- Closes the back of a gimbal arm's head over a motor's circuit board and wiring.
- Datum: the motor's axis at its mounting face; depths run backwards from there.
- Head: aluminium, open at the back, rim at 8.8 mm. Its outline is round about the axis, 14.2 mm in radius, then narrows to a neck 20 mm wide that ends 33 mm from the axis. Its floor, 1.5 mm thick, may be drilled from the front outside the 26.6 mm motor.
- Inside: a 1.4 mm cable turns with its middle at 11 mm depth. A connector 8.2 mm wide lies on the floor, on the neck's centre line, 18 to 24.5 mm from the axis.
- Three motor screws on a 10.8 mm radius, one pointing away from the neck, have heads 3.8 mm across and 2 mm high, seated at 8.8 mm. They must stay reachable with the cover on, and must not clamp it.
- The cover comes off without loosening the motor.
- 3,000 a year.

Nothing loads this cover, so it is a thin ABS moulding with 1.3 mm walls and 2° of draft. It follows the head's outline and reaches 13.5 mm deep. Inside, that leaves 12 mm at the motor's axis, 0.3 mm beyond the cable's bend.

The motor's screws pass through three holes, 4 mm wide, each in its own post. Their heads sit on the aluminium and not on plastic that would creep, and a key reaches them from outside. Standing free, the two posts next to the neck would be only 0.55 mm from the side walls at the rim and 0.14 mm at the bottom, and mould steel that thin would break. So a rib 4 mm wide and as deep as the gap joins each of these posts to its wall, and the steel beside it is at least 0.8 mm thick. At the ribs the plastic between hole and outside is up to 2.9 mm thick, so a slight sink may show on the cover's sides.

The cover has two fixings of its own. Long bosses reach through the head to its floor, 18 mm from the axis and 6.5 mm to each side. There they just clear the connector between them. Tapping screws, 2.2 x 6.5, come from the front through the 1.5 mm floor and grip 5 mm, so the visible back stays free of them. The screw holes go 10.7 mm deep, level with the wall's inside. A depth of 6.5 mm would do for the screws, but the last 4.2 mm of each boss would then be solid, up to 4.5 mm thick on a 1.3 mm wall, and would leave a sink mark on that back.

The back edge is chamfered by 0.9 mm, and the round end slopes away in a facet.

The model, in CadQuery:

```python
"""Arm cover."""

import math
import cadquery as cq

PILOT = 1.8
CASE_SCREW_R = 10.8
HEAD_R, HEAD_TAIL, NECK_W = 14.2, 33, 20
HEAD_T = 8.8
HEAD_FLOOR = 1.5
COVER_TOP, COVER_WALL = 13.5, 1.3
CASE_SEAT = -HEAD_T
CASE_HEAD_ROOM = 4
CASE_POST_R = 3
COVER_BOSSES = [(-18, 6.5), (-18, -6.5)]


def sin(angle):
    return math.sin(math.radians(angle))


def cos(angle):
    return math.cos(math.radians(angle))


def circle_of(radius, angles):
    return [(radius * cos(a), radius * sin(a)) for a in angles]


def cones(points, top, bottom_r, top_r, height):
    """Upright cones that hang down from a height."""
    return (
        cq.Workplane("XY", origin=(0, 0, top - height))
        .pushPoints(points)
        .eachpoint(cq.Solid.makeCone(bottom_r, top_r, height), useLocalCoordinates=True)
    )


CASE_HOLES = circle_of(CASE_SCREW_R, (0, 120, 240))


def screw_posts(rim, top):
    """Leaves a post for each case screw standing in a cover's room."""
    return cones(CASE_HOLES, rim, CASE_POST_R + 0.4, CASE_POST_R, rim - top)


def case_head_room():
    return cones(CASE_HOLES, CASE_SEAT, CASE_HEAD_ROOM / 2 + 0.08, CASE_HEAD_ROOM / 2, COVER_TOP + CASE_SEAT)


def head_plan(z=0, wall=0):
    r, neck = HEAD_R - wall, NECK_W / 2 - wall
    end = wall - HEAD_TAIL
    return (
        cq.Workplane("XY", origin=(0, 0, z))
        .moveTo(0, -r)
        .threePointArc((r, 0), (0, r))
        .lineTo(-9, r)
        .lineTo(-26, neck)
        .lineTo(end, neck)
        .lineTo(end, -neck)
        .lineTo(-26, -neck)
        .lineTo(-9, -r)
        .close()
        .val()
    )


def cover_body(wall):
    depth = COVER_TOP - HEAD_T - wall
    rim = head_plan(-HEAD_T, wall)
    floor = rim.offset2D(-depth * math.tan(math.radians(2)), "intersection")[0]
    floor = floor.moved(cq.Location((0, 0, -depth)))
    body = cq.Workplane(obj=cq.Solid.makeLoft([rim, floor]))
    if not wall:
        body = body.faces("<Z").edges().chamfer(0.9)
    facet = (
        cq.Workplane("XZ")
        .polyline([(-4, wall - COVER_TOP - 0.12), (16, wall - COVER_TOP + 1.5), (16, -15), (-4, -15)])
        .close()
        .extrude(16, both=True)
    )
    return body.cut(facet)  # the nose's facet


# ribs join the posts next to the neck to the side walls
ribs = (
    cq.Workplane("XY", origin=(0, 0, -COVER_TOP))
    .pushPoints([(x, 1.5 * y) for x, y in CASE_HOLES[1:]])
    .rect(4.2, CASE_HOLES[1][1])
    .extrude(5, taper=2)
)
room = cover_body(COVER_WALL).cut(screw_posts(-HEAD_T, -COVER_TOP)).cut(ribs)

pilots = (
    cq.Workplane("XY", origin=(0, 0, -HEAD_FLOOR))
    .pushPoints(COVER_BOSSES)
    .circle(PILOT / 2)
    .extrude(-10.7)  # to the wall's inside, against sink marks
)

cover = (
    cover_body(0)
    .cut(room)
    .union(cones(COVER_BOSSES, -HEAD_FLOOR, 2.25, 2.05, 10.7))
    .cut(pilots)
    .cut(case_head_room())
)

result = cover
```
